The motors of our spraying drone need cooling air drawn through them, and the spinning rotor bell can do the work. Please design the fan that sits on the bell.

Datum: the bell's flat top, z = 0, outward positive. The bell is 112 mm across. Air leaves it through windows in that top. Its hub stands up in the middle, 34 mm across. Two bosses for the blade pivots, 21 mm across, rise through your part at 44 mm either side of the axis. At 90° to them, 46 mm out, two smaller bosses end at z = 5 and are tapped M3. The blades' undersides pass at z = 10.5. Round the hub, the skirt of the blade clamp, 42 mm across, comes down to z = 7.3; it turns with the bell.

Speed is up to 2,500 rpm. Half the motors turn clockwise and half anticlockwise, and one part must serve both. It meets spray, dust and sun. Quantity: 240,000 a year.

The fan is a flat disc, 2 mm thick, that sits on the two tapped bosses and so leaves 5 mm above the bell. Air from the windows enters this gap and is thrown out at the rim.

Eighteen fins hang under the rim, 9 mm long and 1.5 mm thick. They stand straight along the radius, because the same part must pump in either direction. They begin 57 mm from the axis, 1 mm outside the bell, and so can hang 7 mm down, 2 mm past its top edge. This makes the disc 134 mm across.

A small lip stiffens the edge. The top lies at z = 7, which leaves 3.5 mm under the blades, but only 0.3 mm under the clamp's skirt, so the disc can't grow thicker upward there.

The holes are 35 mm for the hub, 21.5 mm for the pivot bosses and 3.4 mm for the screws. Glass-filled nylon, moulded flat and gated at the rim, forms all of it in one shot.

CAD program (build123d, mm):

```python
"""Fan disc. The bell's flat top, the brief's z = 0, lies at z = 102 here."""

from math import cos, radians, tan
from build123d import *

CUT = Mode.SUBTRACT
Z = Vector(0, 0, 1)
PIVOT_BOSS = 21
FAN_D, FAN_TOP, FAN_SCREWS = 134, 109, [(0, 46), (0, -46)]
PIVOT_R = 44


def rect(x0, x1, y0, y1):
    return [(x0, y0), (x1, y0), (x1, y1), (x0, y1)]


def centred(w, h):
    return rect(-w / 2, w / 2, -h / 2, h / 2)


def outline(points, r=0, grow=0, z=0):
    """A polygon with rounded corners, moved outward by grow. A third number in a point is its own radius."""
    corners = [Vector(p[0], p[1], z) for p in points]
    hand = 1 if sum(a.cross(b).Z for a, b in zip(corners, corners[1:] + corners[:1])) > 0 else -1
    runs = []
    for k, p in enumerate(corners):
        a, b = (p - corners[k - 1]).normalized(), (corners[(k + 1) % len(corners)] - p).normalized()
        p += (a + b).cross(Z) * (hand * grow / (1 + a.dot(b)))
        radius, half = points[k][2] if len(points[k]) > 2 else r, radians(a.get_angle(b)) / 2
        if radius:
            radius = max(radius + grow * (1 if a.cross(b).Z * hand > 0 else -1), 0.3)
            runs.append((p - a * radius * tan(half), p + (b - a).normalized() * radius * (1 / cos(half) - 1), p + b * radius * tan(half)))
        else:
            runs.append((p,))
    edges = []
    for k, run in enumerate(runs):
        edges += [Edge.make_line(runs[k - 1][-1], run[0])] + ([Edge.make_three_point_arc(*run)] if len(run) > 1 else [])
    return Wire(edges)


class Pad(BasePartObject):
    """An outline extruded from z0 to z1, narrowing by the draft; with back, also from z0 the other way."""

    def __init__(self, points, z0, z1, r=0, draft=1, back=None, grow=0, on=Plane.XY, mode=Mode.ADD):
        levels = (z0, z1) if back is None else (back, z0, z1)
        super().__init__(on * Solid.make_loft([outline(points, r, grow - abs(z - z0) * tan(radians(draft)), z) for z in levels], ruled=True), mode=mode)


class Turned(BasePartObject):
    """A profile of (radius, height) revolved about the plane's normal."""

    def __init__(self, profile, on=Plane.XY, mode=Mode.ADD):
        super().__init__(on * Solid.revolve(Plane.XZ * Face(outline(profile)), 360, Axis.Z), mode=mode)


class Ring(Turned):
    def __init__(self, outside, inside, z0, z1, on=Plane.XY, mode=Mode.ADD):
        super().__init__(rect(inside / 2, outside / 2, z0, z1), on, mode)


r = FAN_D / 2
with BuildPart() as p:
    Turned([(17.5, FAN_TOP), (r - 3, FAN_TOP, 3), (r, FAN_TOP - 2), (r, FAN_TOP - 4), (r - 1.5, FAN_TOP - 4), (r - 4, FAN_TOP - 2), (17.5, FAN_TOP - 2)])
    with PolarLocations(r - 5.5, 18):
        Pad(centred(9, 1.5), FAN_TOP - 1.8, FAN_TOP - 9)
    with PolarLocations(PIVOT_R, 2):
        Ring(PIVOT_BOSS + 0.5, 0, FAN_TOP - 2, FAN_TOP, mode=CUT)
    with Locations(*FAN_SCREWS):
        Ring(3.4, 0, FAN_TOP - 2, FAN_TOP, mode=CUT)

result = p.part
```
